- The four right legs of a toy crab. They are for looks only: the toy moves on separate feet, so the legs must stay at least 3 mm off the table.
- Datum: table under mid-body; x to tail, y right, z up, mm.
- Belly shell: a shelf at z 13 with two upright pins, 1.6 diameter, up to z 15.4, at (9.7, 8.3) and (5.1, 12.7). The second runs on upward as a 1.4 post. Between the pins the end of a rubber foot bar, x 6 to 8 and y 8.6 to 12.7, comes up flush with the shelf; the part must hold it down.
- The shell's wall is open from z 13 to 17.5 between 25° and 69° about (−1, 1.5), at a radius of about 15 to 17. The part must close this gap.
- The back shell comes down to z 17.5 and to z 15.5 round the post.
- Room: y up to 60, x up to 40. The claw's elbow lies ahead, out to y 35.
- Children's hands and falls of 0.1 J; blunt ends.
- 100,000 a year.

Four loose legs would mean four joints to fit, so I mould them as one comb, in a hard TPU of about 70 Shore D. A curved web joins the roots and fills the gap in the wall. Behind it a tab 2.4 mm thick sits on the shelf and holds the foot bar's end down. Its two six-sided holes are 1.5 mm across flats, so the 1.6 mm pins crush in and hold the comb while cement sets; two pins also stop it from turning. The cement is a polyurethane one, which grips both the TPU and the shell's ABS.

The parting follows the legs, which step down in section at knuckle and knee. The lowest tip stays about 3.5 mm above the table. The tips are about 1.5 mm wide and thick just before their ends, and 0.9 mm at the ends. Tips of 0.9 mm that taper to 0.54 mm would fill too, but they would slip through the 1.02 × 1.15 mm slot of the sharp-point gauge for toys, which trips 0.5 mm in. These jam about 0.1 mm in.

Slender legs are the weak spot. The second is 2.3 × 1.9 mm past its knuckle, 25 mm from the tip. With a section modulus near 0.93 mm³ and 45 MPa, ABS would yield there at 45 × 0.93 / 25 = 1.7 N. A child's fingers easily push with 10 N, six times as much, so in ABS a leg of a held crab would bend for good or snap. The TPU folds aside and springs back instead: even in a fold of 3 mm radius the leg's skin stretches by 0.95 / 3 = 32 %, and this TPU tears only at about 300 %. A leg that is kept folded for long may stay a little bent. The second and fourth roots sweep up toward the joint.

The part in CadQuery (millimetres):

```python
"""Right legs, moulded in TPU of about 70 Shore D."""

import math
import cadquery as cq

PLAY = 0.1  # a side: the scatter of a moulding, filled with cement
CRUSH = 0.1  # by which a round pin is larger than the flats of its six-sided hole
LEAD_IN = 0.3
SEAM_Z = 17.5
LEG_FULLNESS = 2.4
LEG_TIP = (1.5, 1.5)  # its end, 0.6 times as large, still jams in the slot of the sharp-point gauge
LEGS = ((((6.4, 15.6, 14.3), (3.0, 2.2)), ((6.1, 29.8, 10.7), (4.4, 2.9), (3.4, 2.3)),
         ((-2.3, 41.1, 6.8), (3.5, 2.4), (2.6, 1.9)), ((-14.0, 44.6, 4.1), LEG_TIP)),
        (((9.1, 14.2, 15.0), (3.2, 3.8)), ((10.8, 27.9, 11.2), (3.6, 2.7), (2.3, 1.9)),
         ((9.8, 42.8, 8.0), (2.9, 2.2), (1.8, 1.6)), ((7.9, 52.5, 5.4), LEG_TIP)),
        (((11.5, 12.1, 14.3), (2.5, 2.2)), ((14.9, 22.9, 10.5), (3.6, 2.7), (2.7, 2.1)),
         ((22.7, 34.1, 6.7), (3.0, 2.3), (2.3, 1.8)), ((31.0, 35.9, 5.9), LEG_TIP)),
        (((12.9, 9.3, 15.1), (3.4, 3.9)), ((17.9, 17.6, 11.5), (2.8, 2.4), (2.1, 1.9)),
         ((25.9, 26.4, 8.2), (2.7, 2.1), (2.1, 1.7)), ((33.8, 27.6, 7.2), LEG_TIP)))
SHOULDER = 0.5  # the step from one segment to the next starts this far before the joint and ends half as far after it
BLEND = ((-0.3, 2.1, 3.0, 2.7), (1.4, 2.0, 2.9, 2.1), (4.5, 1.2, 2.2, 1.0))
HUB = (-1, 1.5)  # centre of the arc on which the legs leave the body
WEB_FROM, WEB_TO = 25, 69
WEB = ((13.0, 14.9, 16.9), (14.4, 14.7, 17.3), (SEAM_Z - PLAY, 15.1, 16.4))  # height, inner and outer radius
TAB_T, TAB_R = 2.4, 11
GATE_PAD, GATE_PAD_W = (9.6, 5.8), 1.8  # where the melt enters the comb
POST_R = 12.7
POST_SPREAD = 14.5
LEG_PIN_D = 1.6  # each comb is pressed onto two pins; one of them runs on as a post
KEEL_TOP = WEB[0][0]
WEB_MID = (WEB_FROM + WEB_TO) / 2
LEG_PINS = [(HUB[0] + POST_R * math.cos(t), HUB[1] + POST_R * math.sin(t)) for t in map(math.radians, (WEB_MID - POST_SPREAD, WEB_MID + POST_SPREAD))]


def oval(a, b, half, fullness):
    """An upright section of a limb, from edge a to edge b, with a narrow flat underneath."""
    power = lambda v: math.copysign(abs(round(v, 9)) ** (2 / fullness), v)
    turns = [k * math.pi / 8 for k in range(1, 16)]
    points = [(a + b) * 0.5 + (a - b) * (0.5 * power(math.sin(t))) - cq.Vector(0, 0, half * power(math.cos(t))) for t in turns]
    return cq.Wire.assembleEdges([cq.Edge.makeSpline(points, parameters=list(range(len(points)))),
                                  cq.Edge.makeLine(points[-1], points[0])])


def on_arc(r, angle, z):
    return cq.Vector(HUB[0] + r * math.cos(math.radians(angle)), HUB[1] + r * math.sin(math.radians(angle)), z)


def sector(z, inner, outer, first, last):
    """The outline of a flat band round the hub of the legs."""
    a, b = ([on_arc(r, t, z) for t in (first, (first + last) / 2, last)] for r in (inner, outer))
    return cq.Wire.assembleEdges([cq.Edge.makeThreePointArc(*a), cq.Edge.makeLine(a[2], b[2]),
                                  cq.Edge.makeThreePointArc(*b[::-1]), cq.Edge.makeLine(b[0], a[0])])


def press_hole(pin_d, depth):
    """The hole for a pressed pin, upward from its lead-in. The pin crushes the six flats; the corners take the cement and spare the tab."""
    r = (pin_d - CRUSH) / 2
    corner_r = r / math.cos(math.pi / 6)
    corners = [(corner_r * math.cos(k * math.pi / 3), corner_r * math.sin(k * math.pi / 3)) for k in range(6)]
    return (cq.Workplane("XY")
            .polyline(corners).close()
            .extrude(depth)
            .union(cq.Workplane(obj=cq.Solid.makeCone(r + LEAD_IN, r - LEAD_IN, 2 * LEAD_IN))))


def leg_rows(leg):
    """Both edges and the half thickness of a leg at each turn of its outline. Its joints are mitred."""
    places = [cq.Vector(*joint[0]) for joint in leg]
    ways = [(b - a).normalized() for a, b in zip(places, places[1:])]
    across = [cq.Vector(w.y, -w.x, 0).normalized() for w in ways]
    rows = []
    for k, (place, (_, *sizes)) in enumerate(zip(places, leg)):
        before, after = max(k - 1, 0), min(k, len(ways) - 1)
        mitre = (across[before] + across[after]) * (1 / (1 + across[before].dot(across[after])))
        (width, thick), (next_width, next_thick) = sizes[0], sizes[-1]
        if k == 0:
            steps = [(place, width, thick)]
        elif k == len(ways):
            steps = [(place - ways[-1] * SHOULDER, width, thick), (place, 0.6 * width, 0.6 * thick)]
        else:
            steps = [(place - ways[before] * SHOULDER, width, thick),
                     (place, (3 * width + next_width) / 4, (3 * thick + next_thick) / 4),
                     (place + ways[after] * (SHOULDER / 2), next_width, next_thick)]
        rows += [(p + mitre * (w / 2), p - mitre * (w / 2), t / 2) for p, w, t in steps]
    return rows


def blend_sections(leg):
    root, knuckle = (cq.Vector(*joint[0]) for joint in leg[:2])
    way = cq.Vector(knuckle.x - root.x, knuckle.y - root.y, 0)
    across, step = cq.Vector(way.y, -way.x, 0).normalized(), (knuckle - root) * (1 / way.Length)
    return [cq.Wire.makePolygon([root + step * out + across * u + cq.Vector(0, 0, w)
                                 for u, w in ((foot / 2, 0), (ridge / 2, high), (-ridge / 2, high), (-foot / 2, 0))], close=True)
            for out, high, foot, ridge in BLEND]


def make_right_legs():
    web = cq.Solid.makeLoft([sector(z, inner, outer, WEB_FROM + 0.1 * abs(z - WEB[1][0]), WEB_TO - 0.1 * abs(z - WEB[1][0]))
                             for z, inner, outer in WEB], True)
    tab = cq.Solid.extrudeLinear(sector(WEB[0][0], TAB_R, WEB[0][1] + 0.5, WEB_FROM + 0.5, WEB_TO - 0.5), [], cq.Vector(0, 0, TAB_T))
    gate_pad = (cq.Workplane("XY", origin=(*GATE_PAD, WEB[0][0]))
                .box(GATE_PAD_W, 2, TAB_T, centered=(True, False, False)))
    comb = cq.Workplane(obj=web).union(cq.Workplane(obj=tab)).union(gate_pad)
    for leg in LEGS:
        limb = cq.Solid.makeLoft([oval(*row, LEG_FULLNESS) for row in leg_rows(leg)], True)
        comb = comb.union(cq.Workplane(obj=limb))
    for leg in LEGS[1::2]:
        comb = comb.union(cq.Workplane(obj=cq.Solid.makeLoft(blend_sections(leg))))
    hole = press_hole(LEG_PIN_D, TAB_T)
    for x, y in LEG_PINS:
        comb = comb.cut(hole.translate((x, y, KEEL_TOP)))
    return comb


result = make_right_legs()
```
